Please design the hub for a garden cart wheel that carries 125 N and turns at walking pace on a fixed 12 mm steel axle. The datum is the middle of the tread, positive outboard.

The axle has a fixed collar face at -19.4 mm and a washer face at +10.9 mm; the hub runs between them with a little end play. A soft tyre will be moulded round it and needs a rim 139 mm in diameter and 33 mm wide. A cap covers the outboard side. Its two bosses, 7.1 mm across, stand on the hub at +1.25 mm, 39 mm either side of the axis, and take 3.5 mm screws from inboard.

There will be grit, rain and no regular greasing. The need is 40,000 a year.

Polypropylene runs on steel without grease and doesn't rust, and at 40,000 a year an injection mould pays. The bearing load is small: 125 N / (12 x 29.5 mm) = 0.35 N/mm².

A 2.5 mm web in the middle of the tread joins rim and boss, so both mould halves draw the same depth of rim. The boss runs from -19 to +10.5 mm, which leaves 0.8 mm of end play in all, and the wheel load falls within its length. The bore is 12.25 mm at the middle and opens slightly toward both ends for draft.

Six ribs on the inboard side stiffen the web. The ribs are 1.7 mm thick at the root, about two thirds of the web, to limit sink marks. Two 3.9 mm holes for the cap's screws lie midway between ribs.

The part in CadQuery (millimetres):

```python
"""Hub."""

from math import radians, tan
import cadquery as cq

ROOT_R = 0.8
WHEEL_D = 150
WHEEL_W = 38
TREAD_T = 5.5
HUB_R, HUB_W, HUB_WALL, HUB_RIBS, HUB_RIB_T = WHEEL_D / 2 - TREAD_T, 33, 2.5, 6, 1.7
BOSS_D, BOSS_OUT, BORE_D = 18, 10.5, 12.25
CAP_SCREW_R = 39
CAP_HOLE = 3.9
DRAFT = 1


def slope(angle):
    return tan(radians(angle))


web, half, bore = HUB_WALL / 2, HUB_W / 2, BORE_D / 2
rim_in, lean = HUB_R - HUB_WALL, half * slope(DRAFT)
section = [
    (HUB_R, 0), (HUB_R - lean, half), (rim_in, half), (rim_in - lean, web), (BOSS_D / 2, web),
    (BOSS_D / 2 - lean / 2, BOSS_OUT), (bore + BOSS_OUT / 100, BOSS_OUT), (bore, 0),
    (bore + WHEEL_W / 200, -WHEEL_W / 2), (BOSS_D / 2 - lean, -WHEEL_W / 2),
    (BOSS_D / 2, -web), (rim_in - lean, -web), (rim_in, -half), (HUB_R - lean, -half),
]
hub = (
    cq.Workplane("XZ")
    .polyline(section).close()
    .revolve(360, (0, 0, 0), (0, 1, 0))
    .edges("%CIRCLE")
    .filter(lambda e: abs(abs(e.Center().z) - web) < 0.01)
    .fillet(ROOT_R)
)

rib_h = half - 2
rib_tip = HUB_RIB_T / 2 - rib_h * slope(DRAFT)
rib = (
    cq.Workplane("YZ", origin=(BOSS_D / 2 - 1, 0, 0))
    .polyline([(-HUB_RIB_T / 2, 0), (-rib_tip, -rib_h), (rib_tip, -rib_h), (HUB_RIB_T / 2, 0)])
    .close()
    .extrude(HUB_R - web - BOSS_D / 2 + 1)
)
for i in range(HUB_RIBS):
    hub = hub.union(rib.rotate((0, 0, 0), (0, 0, 1), (180 + 360 * i) / HUB_RIBS))

holes = (
    cq.Workplane("XY")
    .pushPoints([(-CAP_SCREW_R, 0), (CAP_SCREW_R, 0)])
    .circle(CAP_HOLE / 2)
    .extrude(WHEEL_W, both=True)
)

result = hub.cut(holes)
```
